- Clamps a rubber diaphragm on an air spring's housing and limits how far the floating parts can move: 4 up, 4 down, 4 sideways.
- Heights count from the housing's flat top, at mid float.
- Housing: mouth radius 100, top face out to radius 130, eight M6 threads on radius 115, 15 deep.
- Diaphragm: 2 thick, outer radius 124, to be squeezed by 20%. Its fold reaches radius 100 and height 9.
- Piston: its rim, radius 71 to 81, has its top at 9.6. A collar of radius 71 rises to 21.6 and needs guiding with 1 of play.
- Support plate above: a rim from radius 111 to 125, underside at 16, round a recess with its ceiling at 26.
- Loads: 7,350 N when the plate lands; 0.6 x π x 100² = 18.8 kN upward at 6 bar with nothing standing on the spring.
- Four springs a machine, 48 a year.

One turned ring does the clamping and provides all three stops.

Underneath, a recess 2.1 mm deep takes the 2 mm diaphragm, and a rib 0.5 mm high, from radius 101 to 104, squeezes it to 1.6 mm. The ring's outer edge lands on the housing, so that the squeeze depends on the rib's height above the housing and not on how hard the screws are tightened.

Only the rib squeezes, because rubber gives way only sideways. In a plain recess 1.6 mm deep, the clamped band of 23 x 2 = 46 mm² would have 24 x 1.6 = 38.4 mm² to lie in; eight M6 can't press the rest out from under so wide a flange, and the edge wouldn't land. Outside the rib, the band's 20 x 2 = 40 mm² and the 3 x 0.4 = 1.2 mm² that the rib displaces have 21 x 2.1 = 44.1 mm².

An inner lip reaches over the piston's rim, with its underside at 13.6 mm, 4 above it. Its bore of radius 72 guides the collar. Its outside, radius 107, meets the support plate's recess after 4 mm of sway. At 6 bar the piston pushes up with 15.6 kN; treated as a plain cantilever 7.4 mm thick, the lip sees about 66 N/mm², and the 6 mm wall that joins it to the flange about 113, both well within 6061-T6.

The plate's rim lands on the 12 mm flange just where the screws are, so these are countersunk. Each of the eight M6 holds 18.8 / 8 = 2.4 kN, plus what the lip's lever adds. That is the larger part: the ring pries about its outer edge, 13 mm outside the screws. With the piston's 15.6 kN at radius 76.5, the fold's 3.2 kN at 101 and the ring's own stiffness left out, each screw sees (15.6 x 51.5 + 3.2 x 27) / 13 / 8 = 8.6 kN. A stainless M6 of A2-70 yields at 9 kN, so the screws must be of class 10.9, which bear about 16 kN even with a countersunk head.

A slice of hollow bar saves boring out the middle.

CAD program (build123d, mm):

```python
"""Clamp ring. Its lip stops the piston upward, and the support plate sideways."""

from build123d import *

RIGHT = Vector(1, 0, 0)
UP = Vector(0, 0, 1)
DOWN = -UP
CLEAR = {2: 2.4, 3: 3.4, 4: 4.5, 5: 5.5, 6: 6.6, 8: 9, 10: 11, 12: 13.5}
POT_MOUTH_R = 100
DIAPHRAGM_R = 124
DIAPHRAGM_T = 2
PISTON_RIM = 8
DIAPHRAGM_GRIP = 0.8 * DIAPHRAGM_T
DIAPHRAGM_RIB = (3, 0.5)  # width and height; it alone squeezes the rubber, and the rest has room
RING_R, RING_T, RING_SCREW_R, RING_SCREWS = 128, 12, 115, 8
FLOAT = 4
LIP_R = (72, 107)
LIP_TOP = 21
FOOTED = (Align.CENTER, Align.CENTER, Align.MIN)


def facing(at, way, x=None):
    """The place at a point whose z axis points along way."""
    return Location(Plane(origin=Vector(at), z_dir=way, x_dir=x))


def turned(profile, mode=Mode.ADD):
    """A profile of (radius, z), revolved about z."""
    with BuildSketch(Plane.XZ) as section:
        Polygon(*profile, align=None)
    revolve(section.sketch, Axis.Z, mode=mode)


def bosses(points, way, d, length, mode=Mode.ADD):
    with Locations(*[facing(point, way) for point in points]):
        Cylinder(d / 2, length, align=FOOTED, mode=mode)


def holes(points, way, d, depth):
    bosses(points, way, d, depth, Mode.SUBTRACT)


def sinks(points, way, d):
    """Cones of 90 degrees."""
    with Locations(*[facing(point, way) for point in points]):
        Cone(d / 2, 0, d / 2, align=FOOTED, mode=Mode.SUBTRACT)


def countersunk(points, way, m, depth):
    """For ISO 10642 heads."""
    holes(points, way, CLEAR[m], depth)
    sinks(points, way, 2.24 * m)


def radial(angle):
    return RIGHT.rotate(Axis.Z, angle)


def circle_of(count, r, z, start=0):
    return [radial((k + start) * 360 / count) * r + UP * z for k in range(count)]


def ring_screws(z):
    return circle_of(RING_SCREWS, RING_SCREW_R, z, 0.5)


grip, mouth, (inner, outer) = DIAPHRAGM_GRIP, POT_MOUTH_R + 1, LIP_R
stop = grip + PISTON_RIM + FLOAT
rib, recess = mouth + DIAPHRAGM_RIB[0], grip + DIAPHRAGM_RIB[1]
with BuildPart() as ring:
    turned([(inner, stop), (mouth, stop), (mouth, grip), (rib, grip), (rib, recess), (DIAPHRAGM_R + 1, recess), (DIAPHRAGM_R + 1, 0),
            (RING_R, 0), (RING_R, RING_T - 1), (RING_R - 1, RING_T), (outer, RING_T), (outer, LIP_TOP), (inner, LIP_TOP)])
    countersunk(ring_screws(RING_T), DOWN, 6, RING_T)

result = ring.part
```
